The nose cover of a delivery robot stands on the chassis deck, and two brackets hold its top fore and aft. Its screws may be reached only through the open cargo hatch, far behind the nose. Design the bracket.

Datum: the top edge of the cover's inner face, at the bracket's middle. The cover is bowed and stands about 9° askew there; seen from above, distances behind the datum run square to the face.
- The inner face leans back about 7° toward the top. No fixing may show on the cover's outside.
- A rubber sealing strip, 1.5 mm thick, lies on that face and hangs 6 mm below the edge. The bracket must not press on it.
- A sheet-metal frame has its underside level with the edge. It begins about 138 mm behind the datum.
- An M4 screw comes down through the frame 180 mm behind the datum. Nobody can hold a nut beneath.
- Load: 20 N fore and aft, from a 2 kg cover in 4 g jolts.
- Outdoors, under the cover. 400 a year.

The screw sits 180 mm behind the face that the bracket holds, so this is a long strap with a bonding leg. I laser cut it from 2 mm 5052 sheet, 30 mm wide, and bend it twice; the alloy takes the 2 mm inner radius.

The strap lies flat against the frame's underside and ends 9 mm past the screw. A 5.4 mm hole there takes an M4 clinch nut, so the screw needs no second hand below.

At the front the strap doesn't turn down in one corner. It stops 10 mm short of the cover and slants down to meet the face 10 mm below the edge. The slant passes behind the sealing strip, which ends at 6 mm. From there a 30 mm leg follows the leaning face and gives the adhesive about 30 x 30 mm. Pulled lengthwise, 20 N on a section of 30 x 2 mm is 0.3 MPa. Bending counts for more: the middle of the bond lies 24 mm below the middle of the strap, so the pull puts 20 x 24 = 480 N mm into it. Over a section modulus of 30 x 2² / 6 = 20 mm³ that is 24 MPa, still far below the 160 MPa or so at which 5052-H32 yields.

CAD program (CadQuery, mm):

```python
"""Nose stay."""

import math
import cadquery as cq

WIDTH = 560
WAIST_Z, LEAN_R, TUCK = 400, 2300, 1  # the wall is an arc above the waist and tucks in below it
WALL = 3
GLUE = 0.2
LAP = WALL + GLUE  # the cover's top lies this far behind the body's outer skin, and the bracket as far again
ROOF_Z = 679
THIN = 2
CLEAT_W, CLEAT_FOOT, CLEAT_LEG, CLEAT_HOLE = 30, 25, 30, 16
STAY_HOLE = 180
STAY_KNEE = 10


def sin(a):
    return math.sin(math.radians(a))


def cos(a):
    return math.cos(math.radians(a))


def tan(a):
    return math.tan(math.radians(a))


def wall_at(z, inset=0):
    """Half width and slope of the wall's face that lies inset behind the skin, at height z."""
    radius = LEAN_R - inset
    slope = max(math.degrees(math.asin((z - WAIST_Z) / radius)), -TUCK)
    return WIDTH / 2 - LEAN_R + radius * cos(slope) - (z - WAIST_Z - radius * sin(slope)) * tan(slope), slope


def folded(line, t, length):
    """Sheet of thickness t, bent to an inner radius t, along y. line: the sharp corners (x, z) of one face; the metal lies to its left."""
    points = [cq.Vector(*p) for p in line]
    ways = [(b - a).normalized() for a, b in zip(points, points[1:])]
    lefts = [cq.Vector(-way.y, way.x) for way in ways]
    other = [p + (a + b) * (t / (1 + a.dot(b))) for p, a, b in zip(points, lefts[:1] + lefts, lefts + lefts[-1:])]
    sheet = cq.Workplane("XZ").polyline(points + other[::-1]).close().extrude(length / 2, both=True)
    for k in range(1, len(points) - 1):
        outer, inner = (points[k], other[k]) if ways[k - 1].cross(ways[k]).z > 0 else (other[k], points[k])
        for corner, radius in ((outer, 2 * t), (inner, t)):
            nearest = cq.selectors.NearestToPointSelector((corner.x, 0, corner.y))
            sheet = sheet.edges("|Y").edges(nearest).fillet(radius)
    return sheet


CLINCH = {3: 4.2, 4: 5.4, 5: 6.4}


def on_band(down):
    """A point of the bracket's line that lies on the cover's inner face, so far under its top edge."""
    return wall_at(ROOF_Z, 2 * LAP)[0] - wall_at(ROOF_Z - down, 2 * LAP)[0], -down


STAY_LINE = ((STAY_HOLE + CLEAT_FOOT - CLEAT_HOLE, 0), (STAY_KNEE, 0), on_band(STAY_KNEE), on_band(STAY_KNEE + CLEAT_LEG))

clinch_hole = cq.Workplane("XY").center(STAY_HOLE, 0).circle(CLINCH[4] / 2).extrude(THIN, both=True)

result = folded(STAY_LINE, THIN, CLEAT_W).cut(clinch_hole)
```
